The nut on a crawler's wheel axle clamps the inner rings of two bearings. This part carries that clamping force from one ring to the other.

Requirements:
- Distance between the inner rings: 9.0 mm, within 0.05.
- Bearings 10 x 22 x 6. Their inner rings are about 13.8 mm across, and it may touch nothing else on them.
- Axle: 9.98 mm, with a 45° taper down to the M8 thread of its nut. It is pushed through after the bearings are in, when this part can no longer be reached.
- Round it is a tube of 15 mm bore that turns with the wheel.
- It lies in grease between two seals.
- 120 a year.

This is a plain sleeve, so I turn it from 6061-T6 and part it off. Its length is what counts: 9.0 ± 0.05 mm, because it sets the room between the bearings.

The outside is 14 mm. In the 15 mm tube it can drop only 0.5 mm off centre before the axle comes, so the axle's tapered end finds the bore and lifts it. Once it is on the axle, it clears the turning tube. The bore is 10.2 mm, and slides on without force.

Chamfers of 0.3 mm on all four edges bring the end faces to 10.8 and 13.4 mm. They bear on the inner rings and stay off the bearings' seals. That is 49 mm² of contact, so each kilonewton of clamping gives about 20 MPa. 6061-T6 yields at about 275 MPa, and an M8 nut at its usual 25 N m would crush the sleeve: 25 / (0.2 x 0.008) = 15.6 kN, or about 320 MPa. So the nut is tightened to 10 N m and no more. That gives 6.3 kN and about 130 MPa, less than half the yield.

CAD program (build123d, mm):

```python
"""Bearing spacer."""

from build123d import *

LEAD_IN, EDGE = 0.5, 0.3  # chamfers of seats, and of small parts
BEARING, LIP_SEAL, SEAL_GAP = (10, 22, 6), (14, 22, 5), 1  # bore, outside, width of the 6900 bearings and of the seals; the gap between them
CARRIER_L = 34
SEAT_DEEP = LEAD_IN + LIP_SEAL[2] + SEAL_GAP + BEARING[2]
BEARING_SPACER = (BEARING[0] + 0.2, LIP_SEAL[0], CARRIER_L - 2 * SEAT_DEEP)  # bore, outside, length; the tube's bore keeps it within 0.5 mm of centre until the axle comes


def turned(*points):
    """A solid of revolution about z from the (radius, z) corners of its half section."""
    with BuildPart() as solid:
        with BuildSketch(Plane.XZ):
            Polygon(*points, align=None)
        revolve(axis=Axis.Z)
    return solid.part


def sleeve(bore, outside, length):
    r, big = bore / 2, outside / 2
    return turned((r, EDGE), (r + EDGE, 0), (big - EDGE, 0), (big, EDGE), (big, length - EDGE), (big - EDGE, length), (r + EDGE, length), (r, length - EDGE))


result = sleeve(*BEARING_SPACER)
```
